Job: the magnet body of a spring-applied holding brake at the rear of a servo motor. It holds the coil and springs, and its face attracts the armature.

Datum is the wall it is screwed to, on the shaft axis; angles run from +x. The wall has a 22 mm centring bore and three M3 threads at radius 21.5, at 95°, 215° and 335°. The pole face may lie up to 17.5 mm from the wall, within 52 mm across. The shaft is 9.9 mm thick. The armature, 50 mm across with an 11 mm bore, moves 0.12 mm. Three M3 screws at radius 21.5, at 25°, 145° and 265°, enter the pole face and hold the brake together, through 5 mm spacers that stand on it. The armature's rim is notched round these spacers, round the leads and round the 5.5 mm heads of the wall's screws, which also stand on the pole face.

The coil is a ring, 25.2 by 37.2 by 12.5 mm. Six springs, 4.2 mm across and 11 mm long with the brake applied, push 171 N in all. A 4.5 mm lead bundle and the coil's two wires pass at 180°. It runs near 100 °C. 5,000 a year.

The body is a magnetic circuit first, so it is solid low-carbon steel: 11SMnPb30, turned from bar, milled, drilled and plated.

It is 50 mm across and 17 mm long, with a short pilot for the wall's bore. The coil's groove, 25 to 37.4 mm across, is 13 mm deep and leaves a 4 mm floor. At the groove's inner wall that floor offers π × 25 × 4 = 314 mm² to the flux. The inner pole, less its spring pockets, has 300 mm², so the floor is no bottleneck.

The six pockets lie in the inner pole at radius 9.25, with 1.5 mm of steel toward the bore and 1 mm toward the coil. They are 10.88 mm deep: the springs' length once the armature has closed the 0.12 mm gap.

A channel 9 mm wide along the outside takes the lead bundle. A slot from the pole face joins it to the groove and lets the coil's wires out. Fixing holes and threads share the outer pole.

The model, in build123d:

```python
"""Brake body. z = 0 is the wall and the pole face lies at z = -17, so angles run clockwise as seen from the pole face."""

from functools import cache
from math import cos, radians, sin, tan
from build123d import *

M3_CLEAR = 3.4
M3_CORE = 2.5
LEAD_IN = 0.3
THREAD_L, THREAD_DRILL = 7.5, 9.5  # blind M3 holes
BRAKE_D = 50
BRAKE_L = 17
BRAKE_BORE = 11
BRAKE_PILOT_D, BRAKE_PILOT_L = 22, 1.5
GROOVE_ID, GROOVE_OD, GROOVE_DEPTH = 25, 37.4, 13
BRAKE_SCREW_R, BRAKE_SCREW_ANGLES, SPACER_ANGLES = 21.5, (95, 215, 335), (25, 145, 265)
SPACER_THREAD_L, SPACER_DRILL_L = 8.5, 10.5
WIRE_WAY_W = 9
WIRE_WAY_FLOOR = 20.6
WIRE_WAY_R = 1.5
LEAD_SLOT_W, LEAD_SLOT_DEPTH = 4, 9
SPRINGS, SPRING_R, SPRING_POCKET = 6, 9.25, 4.5
SPRING_L = 11
AIR_GAP = 0.12
LEAD_SLOT_Y = (LEAD_SLOT_W - WIRE_WAY_W) / 2


def polar(radius, angle):
    return radius * cos(radians(angle)), radius * sin(radians(angle))


def broken(contour):
    """The contour's points, with two for each broken corner."""
    points = []
    for k, (r, z, *edge) in enumerate(contour):
        if not edge:
            points.append((r, z))
            continue
        for other in (contour[k - 1], contour[(k + 1) % len(contour)]):
            step = (Vector(*other[:2]) - Vector(r, z)).normalized() * edge[0]
            points.append((r + step.X, z + step.Y))
    return points


def half_section(contour):
    """The closed contour as a sketch to revolve about z."""
    with BuildSketch(Plane.XZ) as sketch:
        with BuildLine():
            Polyline(broken(contour), close=True)
        make_face()
    return sketch.sketch


def blind_hole(d, core, thread, drill):
    """Section of a tapped hole from z = 0 down, with the drill's point."""
    point = core / 2 / tan(radians(70))
    return half_section([(0, 0), (d / 2, 0), (d / 2, -thread), (core / 2, -thread), (core / 2, -drill), (0, -drill - point)])


@cache
def tapped(d=3, core=M3_CORE, thread=THREAD_L, drill=THREAD_DRILL):
    with BuildPart() as hole:
        revolve(blind_hole(d, core, thread, drill), Axis.Z)
    return hole.part


BRAKE_BODY = [(BRAKE_BORE / 2, BRAKE_PILOT_L, LEAD_IN), (BRAKE_PILOT_D / 2 - 0.02, BRAKE_PILOT_L, LEAD_IN), (BRAKE_PILOT_D / 2 - 0.02, 0), (BRAKE_D / 2, 0, LEAD_IN),
              (BRAKE_D / 2, -BRAKE_L, LEAD_IN), (BRAKE_BORE / 2, -BRAKE_L, LEAD_IN)]
POCKET_DEPTH = SPRING_L - AIR_GAP


def wire_way(clear=0.0):
    with BuildSketch() as channel:
        with Locations((clear - WIRE_WAY_FLOOR, 0)):
            RectangleRounded(BRAKE_D / 4, WIRE_WAY_W + 2 * clear, WIRE_WAY_R, align=(Align.MAX, Align.CENTER))
    return channel.sketch


with BuildPart() as body:
    revolve(half_section(BRAKE_BODY), Axis.Z)
    with BuildSketch(Plane.XY.offset(-BRAKE_L)):
        Circle(GROOVE_OD / 2)
        Circle(GROOVE_ID / 2, mode=Mode.SUBTRACT)
    extrude(amount=GROOVE_DEPTH, mode=Mode.SUBTRACT)
    with BuildSketch(Plane.XY.offset(-BRAKE_L)):
        with PolarLocations(SPRING_R, SPRINGS):
            Circle(SPRING_POCKET / 2)
    extrude(amount=POCKET_DEPTH, mode=Mode.SUBTRACT)
    extrude(wire_way(), amount=-BRAKE_L, mode=Mode.SUBTRACT)
    with BuildSketch(Plane.XY.offset(-BRAKE_L)):
        with Locations((-WIRE_WAY_FLOOR, LEAD_SLOT_Y)):
            Rectangle(10, LEAD_SLOT_W)
    extrude(amount=LEAD_SLOT_DEPTH, mode=Mode.SUBTRACT)
    with Locations([polar(BRAKE_SCREW_R, a) for a in BRAKE_SCREW_ANGLES]):
        Hole(M3_CLEAR / 2)
    with Locations([Location((*polar(BRAKE_SCREW_R, a), -BRAKE_L), (180, 0, 0)) for a in SPACER_ANGLES]):
        add(tapped(thread=SPACER_THREAD_L, drill=SPACER_DRILL_L), mode=Mode.SUBTRACT)

result = body.part
```
